Four tubes meet at each corner of the drone's landing gear. Design the joint; one version should serve all four corners, 800 a year.

The origin is on the leg's axis, level with the two bars.

- From above: the leg, 20 mm outside, with a cross hole at z = +18.
- From below, on the same axis: the skid's end, 16 mm outside, with a cross hole at z = -18.
- Two level bars, 16 mm outside, along -x and -y. Each ends 15 mm from the origin and has an upright 4 mm pin hole 32 mm from it.

Both cross holes are 4.2 mm and run along the diagonal between the bars.

In the worst landing the skid pushes up with 583 N and bends the joint outward with 139 N m. Mud and crop chemicals are normal.

The bending moment has to pass from skid to leg, so both get deep sockets in one upright boss. Each is 33 mm deep, with a 4 mm web between them that takes the upward push directly.

The boss is 26 mm in diameter. Round the leg's socket it sees at most 139,000 / 1,109 = 125 MPa, about half the yield of 6061-T6. It is milled from solid, as a weld would soften the metal just there.

The two arms are alike, 22 mm wide and 24 mm high, with 30 mm sockets. Turned by 90°, the same piece fits the next corner. Spring pins hold the bars.

Countersunk M4 screws on the diagonal hold leg and skid. The boss has a corner toward the arms, which gives their threads more metal. The screws pass above and below the arms, clear of the bars.

The model, in FreeCAD:

```python
"""Leg tee."""

import math
import FreeCAD as App
import Part
from FreeCAD import Vector

LEG_D = 20
LEG_BOSS = 26
TEE_H = 70
TEE_ARM = 45
TEE_ARM_W = 22
TEE_ARM_H = 24
TEE_SEAT = 15
TEE_WEB = 4
BAR_D = 16
TEE_SCREW = 18
BAR_PIN = 32
PITCH = {3: 0.5, 4: 0.7, 5: 0.8, 6: 1}
SINK_D = 9  # countersink for ISO 10642 M4


def outline(corners):
    """A face through the corners (x, y) or (x, y, radius)."""
    points = [Vector(c[0], c[1], 0) for c in corners]
    bends = []
    for i, corner in enumerate(corners):
        p = points[i]
        if len(corner) == 2:
            bends.append((p,))
            continue
        radius = corner[2]
        back = (points[i - 1] - p).normalize()
        ahead = (points[(i + 1) % len(points)] - p).normalize()
        half = back.getAngle(ahead) / 2
        reach = radius / math.tan(half)
        middle = p + (back + ahead).normalize() * (radius / math.sin(half) - radius)
        bends.append((p + back * reach, middle, p + ahead * reach))
    edges = []
    for i, bend in enumerate(bends):
        edges.append(Part.LineSegment(bends[i - 1][-1], bend[0]).toShape())
        if len(bend) == 3:
            edges.append(Part.Arc(*bend).toShape())
    return Part.Face(Part.Wire(edges))


def pin(d, at, along, length):
    return Part.makeCylinder(d / 2, length, at, along)


def plain(at, along, d, depth, **more):
    return dict(at=at, along=along, d=d, depth=depth, **more)


def tapped(at, along, m, thread, depth):
    return plain(at, along, round(m - PITCH[m], 1), depth, tap=m, tap_depth=thread)


def cross_hole(middle, along, near, far):
    """For a countersunk M4 across a socket: clearance in the near wall, thread in the far one."""
    return [plain(middle - along * near, along, 4.2, near, countersink=SINK_D),
            tapped(middle + along * far, -along, 4, far - 6, far - 3)]


def drill(shape, holes):
    """Cuts the holes; threads stand at their major diameter."""
    for hole in holes:
        at, along = hole["at"], hole["along"]
        if "countersink" in hole:
            # starts 1 mm outside the wall
            deep = hole["countersink"] / 2 + 1
            shape = shape.cut(Part.makeCone(deep, 0, deep, at - along, along))
        shape = shape.cut(pin(hole["d"], at, along, hole["depth"]))
        if "tap" in hole:
            shape = shape.cut(pin(hole["tap"], at, along, hole["tap_depth"]))
    return shape


def socket(d, mouth, seat, lead=0.5):
    """A bore with a lead-in, from its mouth to its seat."""
    at = Vector(0, 0, mouth)
    along = Vector(0, 0, math.copysign(1, seat - mouth))
    bore = pin(d, at, along, abs(seat - mouth))
    return bore.fuse(Part.makeCone(d / 2 + lead, d / 2, lead, at, along))


X, Y, Z = Vector(1, 0, 0), Vector(0, 1, 0), Vector(0, 0, 1)
TEE_INWARD = Vector(-1, -1, 0).normalize()
TEE_HOLES = [*[h for s in (-1, 1) for h in cross_hole(Vector(0, 0, s * TEE_SCREW), TEE_INWARD, LEG_BOSS / 2, 17.5)],
             *[plain(Vector(x, y, TEE_ARM_H / 2), -Z, 4, TEE_ARM_H + 1) for x, y in ((-BAR_PIN, 0), (0, -BAR_PIN))]]
TEE_SOCKETS = [plain(way * -TEE_ARM, way, BAR_D + 0.1, TEE_ARM - TEE_SEAT) for way in (X, Y)]


def tee_boss():
    """Round, with a corner toward the arms for the screws' threads."""
    r, corner = LEG_BOSS / 2, 3
    c = r - corner  # centre of the corner's rounding
    m = c + corner * math.sqrt(0.5)
    return Part.Face(Part.Wire([
        Part.Arc(Vector(0, -r, 0), Vector(r * math.sqrt(0.5), r * math.sqrt(0.5), 0), Vector(-r, 0, 0)).toShape(),
        Part.LineSegment(Vector(-r, 0, 0), Vector(-r, -c, 0)).toShape(),
        Part.Arc(Vector(-r, -c, 0), Vector(-m, -m, 0), Vector(-c, -r, 0)).toShape(),
        Part.LineSegment(Vector(-c, -r, 0), Vector(0, -r, 0)).toShape(),
    ]))


def tee_outline():
    r, w = LEG_BOSS / 2, TEE_ARM_W / 2
    return outline([(r, r, r), (-r, r), (-TEE_ARM, w, 1), (-TEE_ARM, -w, 1), (-w - 14, -w, 7), (-w, -w - 14, 7), (-w, -TEE_ARM, 1), (w, -TEE_ARM, 1), (r, -r)])


arms = tee_outline().translated(Z * (-TEE_ARM_H / 2)).extrude(Z * TEE_ARM_H)
boss = tee_boss().translated(Z * (-TEE_H / 2)).extrude(Z * TEE_H)
part = arms.fuse(boss).removeSplitter()
part = part.cut(socket(LEG_D + 0.1, TEE_H / 2, TEE_WEB / 2))
part = part.cut(socket(BAR_D + 0.1, -TEE_H / 2, -TEE_WEB / 2))
part = drill(part, TEE_SOCKETS + TEE_HOLES)

result = part.removeSplitter()
Part.show(result)
```
